Behind the motor in a robot's wrist is a service opening for its plugs. It needs a closure that keeps out dust and splashes (IP54) and can be taken off often.

- The opening is 66 x 62 mm, with 10 mm corner radii, in a flat face 84 x 76 mm.
- Four M3 threads, 8.5 mm deep, lie at the corners of a 69 x 61 mm rectangle on the same centre.
- A 1 mm nitrile gasket lies between and should be pressed to 0.8 mm all round.
- The face is 57 mm behind the wrist's bend axis and swings past a wall 90 mm from that axis.
- It moves with the wrist, so mass counts, and it is in full view.
- One per robot, 1,000 a year.

A flat plate is enough, so the only real choice is how thick. The screws stand 69 mm apart, and between them the plate alone has to press the gasket. Thin sheet presses less evenly there. I take 4 mm of 6061-T6, which is stiff for its weight and needs no rim or fold.

Even so, it can't press solid nitrile to 0.8 mm all round. That squeeze takes at least 0.8 MPa, or 5.6 N per mm along the 7 mm wide long edge. Under it half the plate, 38 mm wide, would bow about 0.12 mm between the screws, more than half of the 0.2 mm wanted. So I ask the gasket's designer for closed-cell nitrile, still 1 mm thick, which takes about 0.1 MPa at most and bows the lid less than 0.02 mm. A steel ring round each screw, 0.8 mm thick, 3.2 mm inside and 6 mm outside, stops the lid at the right height. I ask for 6 mm holes in the gasket to clear the rings, which leaves 1.9 mm of rubber between hole and opening. Rings and gasket are glued to the back of the painted lid, so none is lost when it comes off. The model has only the lid so far: the new gasket and the rings aren't in it yet, and must be settled before the lid is made.

The outline follows the face, 84 x 76 mm with 5 mm corners, so the gasket is covered to its edge. Four 3.4 mm holes match the threads. With gasket and lid the closure adds 4.8 mm, so its corners swing about 73 mm from the axis, far from the wall at 90.

The laser cuts outline and holes together, which suits the volume without a tool. Tumbling takes off the burr, which would otherwise cut the gasket and show through the paint.

CAD program (CadQuery, mm):

```python
"""Wrist lid."""

import cadquery as cq

CLEAR = {3: 3.4, 4: 4.5, 5: 5.5, 6: 6.6, 8: 9, 12: 13.5}


def corners(w, h, x=0, y=0):
    return [(x + a * w / 2, y + b * h / 2) for a, b in ((1, 1), (-1, 1), (-1, -1), (1, -1))]


WRIST_Y = 42
WRIST_Z = 38
LID_T = 4  # stiff enough between the screws for a closed-cell gasket; solid nitrile would bow it too far

result = (
    cq.Workplane("XY")
    .box(2 * WRIST_Y, 2 * WRIST_Z, LID_T, centered=(True, True, False))
    .edges("|Z")
    .fillet(5)
    .faces(">Z")
    .workplane(origin=(0, 0, LID_T))
    .pushPoints(corners(69, 61))
    .hole(CLEAR[3])
)
```
